We need 6,000 plungers a year, twenty for each grease pump. An eccentric bearing pushes each one outward against 40 MPa, and a ring draws it back, 35 times a minute for 3,000 hours. Radii count from the shaft's axis.

- **Bearing:** 100 across, its centre circling at radius 5.
- **Return ring:** its lip has an inside radius of 55.2 about the bearing's centre, and its lower edge is 4.5 above the plunger's axis.
- **Barrel:** honed bore of 8 from radius 69 to 98, then an undercut that ends at 101. An upright suction hole spans 89 to 93. The plunger must travel 7 after closing it.
- **Pin:** 2 mm, upright across the bore at radius 71.5. It brings the plunger out with the barrel, but must let the barrel unscrew by 10.5 first.
- **Way in:** from outside, through a thread with a 16.4 core.

The fit in the barrel is the seal, and the head rubs on a bearing under 40 MPa × 50.3 mm² = 2.0 kN. Both call for a hard surface, so the plunger is turned from 100Cr6, hardened through and ground, and its stem is lapped to its own barrel with 0.008 play.

- **Length 45:** brings the tip to radius 100, 1 short of the undercut's end.
- **Head 13 x 4:** passes the port's thread, and the lip hooks it by 2 with about 1 of play.
- **Crown R60:** the bearing's centre swings 5 to the side. The crown keeps the thrust within 5 × 60/110 = 2.7 of the axis; on a flat head it would wander 5.
- **Slot 24 x 2.5:** the pin stays 1.5 off its end at full stroke, and a hooked plunger still lets the barrel out by 11.5. It stands upright, so the flanks that take the side thrust stay whole.
- **Solid tip of 7:** the slot never passes the suction hole's outer edge.

At the slot 30.6 mm² remain, which carry 66 MPa of plain thrust. Bending adds to it: at the barrel's mouth, 19 from the crown, the thrust is still 1.9 off the axis, and a friction of 0.1 at the head acts like another 1.9. That makes 2.0 kN × 3.8 mm = 7.6 N m on a section modulus of 48 mm³, or 160 MPa. Hardened 100Cr6 carries the sum, some 230 MPa, with ease.

CAD program (FreeCAD, mm):

```python
"""Plunger. Its slot stands upright, so that the flanks which take the eccentric's drag stay whole.

z = 0 is the crown of the head, which bears on the eccentric's bearing; z points outward from the shaft, and y is up.
"""

import FreeCAD as App
import Part
from FreeCAD import Vector

PLUNGER_D, PLUNGER_L, PLUNGER_PLAY = 8, 45, 0.008  # each plunger is lapped to its barrel and stays with it
HEAD_D, HEAD_L, HEAD_CROWN, HEAD_EDGE = 13, 4, 60, 0.6  # the crown keeps the thrust near the plunger's axis
PLUNGER_NECK_D, PLUNGER_FILLET, STEM_FROM = 7.4, 0.8, 11
SLOT_W, SLOT_FROM, SLOT_TO = 2.5, 14, 38  # the pin meets neither end in work; a hooked plunger lets its barrel out 11.5, and the thread is free at 10.5


def section(points):
    """Half section (r, z) of a round piece."""
    corners = [Vector(u, 0, v) for u, v in points]
    return Part.Face(Part.makePolygon(corners + corners[:1]))


r, neck, head = (PLUNGER_D - PLUNGER_PLAY) / 2, PLUNGER_NECK_D / 2, HEAD_D / 2
plunger = section([(0, 0), (head - HEAD_EDGE, 0), (head, HEAD_EDGE), (head, HEAD_L), (neck, HEAD_L), (neck, STEM_FROM - 2), (r, STEM_FROM),
                   (r, PLUNGER_L - 0.2), (r - 0.2, PLUNGER_L), (0, PLUNGER_L)]).revolve(Vector(0, 0, 0), Vector(0, 0, 1), 360)
neck_root = [e for e in plunger.Edges
             if isinstance(e.Curve, Part.Circle) and abs(e.Curve.Center.z - HEAD_L) < 1e-4 and abs(e.Curve.Radius - neck) < 1e-4]
plunger = plunger.makeFillet(PLUNGER_FILLET, neck_root)
plunger = plunger.common(Part.makeSphere(HEAD_CROWN, Vector(0, 0, HEAD_CROWN)))

w = SLOT_W / 2
low, high = SLOT_FROM + w, SLOT_TO - w
slot = Part.Wire([
    Part.Arc(Vector(-w, -head, low), Vector(0, -head, SLOT_FROM), Vector(w, -head, low)).toShape(),
    Part.LineSegment(Vector(w, -head, low), Vector(w, -head, high)).toShape(),
    Part.Arc(Vector(w, -head, high), Vector(0, -head, SLOT_TO), Vector(-w, -head, high)).toShape(),
    Part.LineSegment(Vector(-w, -head, high), Vector(-w, -head, low)).toShape(),
])
plunger = plunger.cut(Part.Face(slot).extrude(Vector(0, 2 * head, 0)))

result = plunger
Part.show(result)
```
